Where the cable bundle of a robot comes down just ahead of the elbow motor, it needs one firm hold, and the connector panel above needs a place for its plug. One part should do both.

Coordinates: motor axis x = y = 0, arm's deck z = 0. The deck has M5 threads at (−90, 60) and (−62, 60), with the screws driven from above; the cover's wall is at y = 70 beside them. The 24 mm bundle runs along x at y = 33.5, z = 50. Its rubber-lined clamp is 14.5 mm from centre to back, and its M4 screw lies at x = −63, z = 31, put in from the +y side into a captive nut on the clamp. The plug clips upright into a 34.4 × 7.4 mm opening, long side along x, centred at (−85, 28), near z = 142.

In x, keep between −130 and −45, where other drives begin. Bundle pull 50 N in y; plugging 60 N down. 1,500 a year.

Clamp and plug want two faces at right angles, one upright beside the bundle and one level above it. A strip of 2 mm galvanised sheet with two bends gives both, plus a foot.

The clamp's back fixes the upright: 33.5 + 14.5 puts its inner face at y = 48. A plain 4.5 mm hole lets the clamp screw in from outside, after the bundle has been laid.

The foot turns outward to y = 67, clear of the cover. The shelf turns inward to y = 19, so the foot screws stay open from above. The plug's opening is laser cut in the shelf with sharp 0.3 mm corners, so that its latches seat.

The strip is 52 mm wide, to hold the 34.4 mm opening with metal at both ends. A 50 N pull at z = 50 bends the upright's root with 50 × 50 / (52 × 2² / 6) = 72 MPa. Plugging, 21 mm off the upright, adds 36 MPa. Both together are within what the sheet bears.

CAD program (FreeCAD, mm):

```python
"""Lead bracket. The loom's clamp is screwed to it from outside, and the user panel's plug clips into its shelf.

It is built turned: x here is the arm's y, y here is -80 minus the arm's x, and the deck is at z = 570.
LEAD_FEET, LEAD_PLUG and CLAMP_X are given in the arm's own x and y.
"""

import FreeCAD as App
import Part
from FreeCAD import Vector

CLEAR = {3: 3.4, 4: 4.5, 5: 5.5, 6: 6.6, 8: 9.0}  # ISO 273 medium

PANEL_T = 2
PLUG_CUTS = {"power": (35.3, 10.1), "Base user": (28.4, 7.4), "Arm user": (34.4, 7.4)}  # for Mini-Fit 2x8, Micro-Fit 2x9 and 2x11
CLIP_EAR = 19
DECK_Z = 570
LEAD_X, LEAD_Y, LEAD_HALF, LEAD_FEET, LEAD_Z, LEAD_PLUG = -80, 49, 26, [(-90, 60), (-62, 60)], 712, (-85, 28)
CLAMP_X, CLAMP_Z = -63, 620  # the loom's clamp on the lead bracket


def oblong(length, width, height, radius, at):
    """A block with rounded upright edges, centred in x and y on the base point at."""
    block = Part.makeBox(length, width, height, at - Vector(length / 2, width / 2, 0))
    upright = [e for e in block.Edges if abs(e.Vertexes[0].Z - e.Vertexes[-1].Z) > height / 2]
    return block.makeFillet(radius, upright)


def folded(path, t, half):
    """Sheet of thickness t along the middle line path (x, z), bent at an inner radius of t."""
    points = [Vector(x, 0, z) for x, z in path]
    ways = [(b - a).normalize() for a, b in zip(points, points[1:])]
    sides = {1: [], -1: []}
    bends = []
    for k, point in enumerate(points):
        a, b = ways[max(k - 1, 0)], ways[min(k, len(ways) - 1)]
        mitre = Vector(-a.z - b.z, 0, a.x + b.x) * (1 / (1 + a.dot(b)))
        turn = a.x * b.z - a.z * b.x
        for side, line in sides.items():
            p = point + mitre * (side * t / 2)
            line.append(p)
            if abs(turn) > 0.01:
                bends.append((p, t if turn * side > 0 else 2 * t))
    corners = [p - Vector(0, half, 0) for p in sides[1] + sides[-1][::-1]]
    sheet = Part.Face(Part.makePolygon(corners + corners[:1])).extrude(Vector(0, 2 * half, 0))
    for p, radius in bends:
        sheet = sheet.makeFillet(radius, [e for e in sheet.Edges if (e.CenterOfMass - p).Length < 0.01])
    return sheet


SHEET_FOOT_Z = DECK_Z + PANEL_T / 2
LEAD_PATH = [(67, SHEET_FOOT_Z), (LEAD_Y, SHEET_FOOT_Z), (LEAD_Y, LEAD_Z - PANEL_T / 2), (LEAD_PLUG[1] - 9, LEAD_Z - PANEL_T / 2)]

bracket = folded(LEAD_PATH, PANEL_T, LEAD_HALF)
for x, y in LEAD_FEET:
    bracket = bracket.cut(Part.makeCylinder(CLEAR[5] / 2, PANEL_T, Vector(y, LEAD_X - x, DECK_Z)))
clamp_at = Vector(LEAD_Y - PANEL_T, LEAD_X - CLAMP_X, CLAMP_Z - CLIP_EAR)
bracket = bracket.cut(Part.makeCylinder(CLEAR[4] / 2, 2 * PANEL_T, clamp_at, Vector(1, 0, 0)))
plug_length, plug_width = PLUG_CUTS["Arm user"]
plug_at = Vector(LEAD_PLUG[1], LEAD_X - LEAD_PLUG[0], LEAD_Z - PANEL_T)
bracket = bracket.cut(oblong(plug_width, plug_length, PANEL_T, 0.3, plug_at))

result = bracket
Part.show(result)
```
